We have a cross-beam under a vibrating feeder that sits lower than the side rails meant to carry it. Design the link at each end.

Heights are from the beam's underside. The beam is a 60 × 60 mm steel tube, 1,130 mm long. The side rail, also 60 × 60, runs at right angles to it, with its underside at 225 mm and its top at 285 mm. The beam's end stops 40 mm short of the rail's inner face. Both neighbours are welded steel and the joint is permanent.

The more heavily loaded end carries 500 N, with a small vibration near 68 Hz on top. Nothing else is close by. Yearly need: 120 pieces.

The link fills the 40 mm between beam end and rail face, so a tube 40 mm deep touches both without packing. I take S235 hollow section, 60 × 40 × 1.5 mm, sawn to 285 mm. The 60 mm side matches the beam's width, so their sides line up.

The length runs from the beam's underside to the rail's top. That gives 60 mm of contact height at each neighbour, and the welds can resist the offset load as a couple.

The beam pulls at one face of the tube, 20 mm from its axis: 500 × 20 = 10 N m. With a section modulus of 3,810 mm³ that is 2.6 MPa, plus 1.8 MPa of direct pull. The welded joint also passes some of the beam's own bending into the tube. At worst, with 1,000 N at mid-length and both ends held rigid, that is 1,000 × 1,130 / 8 = 141 N m, or 37 MPa. The total is then about 41 MPa, under a fifth of S235's yield. Such low stress leaves the vibration little to work on. No holes are needed.

CAD program (FreeCAD, mm):

```python
"""Bearer hanger, drawn lying down: its height runs along x, about its middle. WAIST_Z and FEEDER_BEARER_Z count from the floor."""

import FreeCAD as App
import Part
from FreeCAD import Vector

POST_X = 100
WAIST, WAIST_Z = 60, 833  # the square side rail and its underside
TUBE_WALL, LIGHT_WALL, TUBE_R = 2, 1.5, 4  # the light wall is for posts and tubes that take no screw
WAIST_TOP = WAIST_Z + WAIST
BEARER_HANGER_W = POST_X - WAIST
FEEDER_BEARER_Z = 608


def rounded_bar(length, w, h, r, inset=0):
    """A solid bar along x about its middle, its long edges rounded."""
    bar = Part.makeBox(length, w - 2 * inset, h - 2 * inset, Vector(-length / 2, inset, inset))
    long_edges = [e for e in bar.Edges if abs(e.CenterOfMass.x) < 0.001]
    return bar.makeFillet(r, long_edges)


def box_tube(length, w, h, wall=TUBE_WALL, r=TUBE_R):
    """A hollow section along x about its middle, from y = 0 and z = 0."""
    return rounded_bar(length, w, h, r).cut(rounded_bar(length, w, h, r - wall, wall))


length = WAIST_TOP - FEEDER_BEARER_Z
w = WAIST
h = BEARER_HANGER_W
wall = LIGHT_WALL
r = TUBE_R

result = box_tube(length, w, h, wall, r)
Part.show(result)
```
